The open tray on top of a van unit is to be split into bays that the owner can rearrange with a hex key and a spanner. Your piece is the partition, 4,500 a year.

The tray is 1 mm steel. Measured from its underside, the floor's face is at 1, the inside bend at the foot of the walls ends at 2, and the walls end at 108. Front and back wall are 358 apart inside. Both have vertical slots, 7 wide and 13 high, in two rows centred 31 and 87 up, at 55 mm steps. M6 flanged screws go in from outside, with flange nuts 14.2 across inside. The unit stands with its back to the van's side and is bolted to it. Four more such screws, put in from above through the tray's floor with nuts below, hold the tray on the unit.

The tray holds 20 kg, spread over four bays. In hard braking one bay's goods lean on the partition with 50 N.

The partition must reach from wall to wall, bolt to both and resist 50 N. A channel does it: a web across the tray with a 24 mm flange at each end, folded from 1 mm DC01 steel. The flange has room for the 14.2 mm nut beside the web's bend. Two 6.6 mm holes in each, 33 and 85 mm up, fall within the slots.

It is 357.5 mm long, which leaves 0.25 mm at each wall, so it slips in after coating and the front screws draw the front wall to it. At the back, screws from outside would have their heads toward the van's side, where no hex key reaches them, and the owner would have to empty the tray and lift it off the unit for each rearrangement. So the rear flange has two square M6 weld nuts on its inside, 10 mm across and 5 mm high, and its M6 × 10 flanged screws go in from inside the tray. Screwed home, they stand 10 - 5 - 1 = 4 mm out of the flange and through the wall's slots, and hold the partition sideways as a door's bolt does. Their ends reach at most 3 mm behind the tray, where a head would take 3.3 mm. They don't clamp the back wall: up to 0.5 mm stays open there, and the screws have 0.5 mm of play to each side in the slots. To move the partition, the owner backs them out by five turns, undoes the front pair and lifts it out. It starts 2 mm up, clear of the tray's bend, and is 101 mm high, so it ends 5 mm below the rim.

With the load spread over the web, the stress is 50 × 357.5 / 8 / 16.8 = 133 MPa. That is enough for spread goods, but a single heavy lump would bend it. Laser cut, two folds, two nuts projection welded on, powder coat with their threads plugged.

The part in CadQuery (millimetres):

```python
"""Divider."""

import cadquery as cq

T = 1  # sheet thickness of partition and tray
BEND = 1  # inside radius of every bend
EDGE = BEND + T  # from a face to the end of its bend
DEPTH = 360
BOLT_HOLE = 6.6
SLOT_Z = 59
DIVIDER_BOLTS = 52
DIVIDER_H, DIVIDER_FLANGE, DIVIDER_PLAY = 101, 24, 0.25
NUT_W, NUT_H, NUT_CORE = 10, 5, 5  # square M6 weld nuts; the rear screws go in from inside the tray
SIDES = (-1, 1)

x, y = DIVIDER_FLANGE / 2, DEPTH / 2 - T - DIVIDER_PLAY
bolts = [(0, SLOT_Z + s * DIVIDER_BOLTS / 2) for s in SIDES]

divider = (
    cq.Workplane("XY", origin=(0, 0, EDGE))
    .moveTo(-x, -y)
    .lineTo(x - EDGE, -y)
    .tangentArcPoint((EDGE, EDGE))
    .lineTo(x, y - EDGE)
    .tangentArcPoint((-EDGE, EDGE))
    .lineTo(-x, y)
    .lineTo(-x, y - T)
    .lineTo(x - EDGE, y - T)
    .tangentArcPoint((BEND, -BEND))
    .lineTo(x - T, -y + EDGE)
    .tangentArcPoint((-BEND, -BEND))
    .lineTo(-x, -y + T)
    .close()
    .extrude(DIVIDER_H)
)

holes = (
    cq.Workplane("XZ")
    .pushPoints(bolts)
    .circle(BOLT_HOLE / 2)
    .extrude(DEPTH, both=True)
)

nuts = (  # on the inside of the rear flange
    cq.Workplane("XZ", origin=(0, y - T, 0))
    .pushPoints(bolts)
    .rect(NUT_W, NUT_W)
    .pushPoints(bolts)
    .circle(NUT_CORE / 2)
    .extrude(NUT_H)
)

result = divider.cut(holes).union(nuts)
```
